Below the front edge of a book scanner's deck, a facing has to close the gap down to the steel frame. Take the frame rail's top as height zero and the cabinet's front as depth zero. The deck is walnut-veneered plywood, 9 mm thick; its top is at 56 mm, and its front edge stands 6 mm behind the cabinet's front. The facing fits between two posts 680 mm apart. A sliding arm passes behind it, 17 mm back from the front. Operators lean on this edge with up to 500 N, and it is in plain view in a reading room. One per scanner, 30 a year.

The deck shows walnut, so the facing is solid walnut: its edge can be rounded without cutting through a veneer. The section is the same along the whole length, so it is run as a moulded strip and sawn to 679 mm, which leaves 0.5 mm at each post.

It is 12 mm thick, which keeps 5 mm clear of the sliding arm, and 56 mm high, so it stands on the rail and ends level with the deck. A rebate 9 mm high and 6 mm deep takes the deck's edge, glued in. The lip in front hides the plywood's layers.

The load goes from the deck onto the rebate's 6 mm ledge and straight down to the rail. Under a hand 80 mm wide, 500 N presses with 500 / (80 × 6) = 1 MPa, which walnut bears across the grain. The front top edge has a 4 mm radius for forearms.

CAD program (CadQuery, mm):

```python
"""Apron, the facing under the deck's front edge. Y is the height above the frame rail; Z runs forward from the facing's back, so the cabinet's front is at Z = 12."""

import cadquery as cq

HALF = 390
TUBE = 50
INNER = HALF - TUBE
WAIST_Z = 774  # top of the steel base
DECK_Z, DECK_T = 830, 9
APRON_T, APRON_LIP, APRON_R = 12, 6, 4

high = DECK_Z - WAIST_Z

result = (
    cq.Workplane("YZ")
    .polyline(
        [
            (0, 0),
            (high - DECK_T, 0),
            (high - DECK_T, APRON_T - APRON_LIP),
            (high, APRON_T - APRON_LIP),
            (high, APRON_T),
            (0, APRON_T),
        ]
    )
    .close()
    .extrude(INNER - 0.5, both=True)
    .faces(">Y")
    .edges(">Z")
    .fillet(APRON_R)
)
```
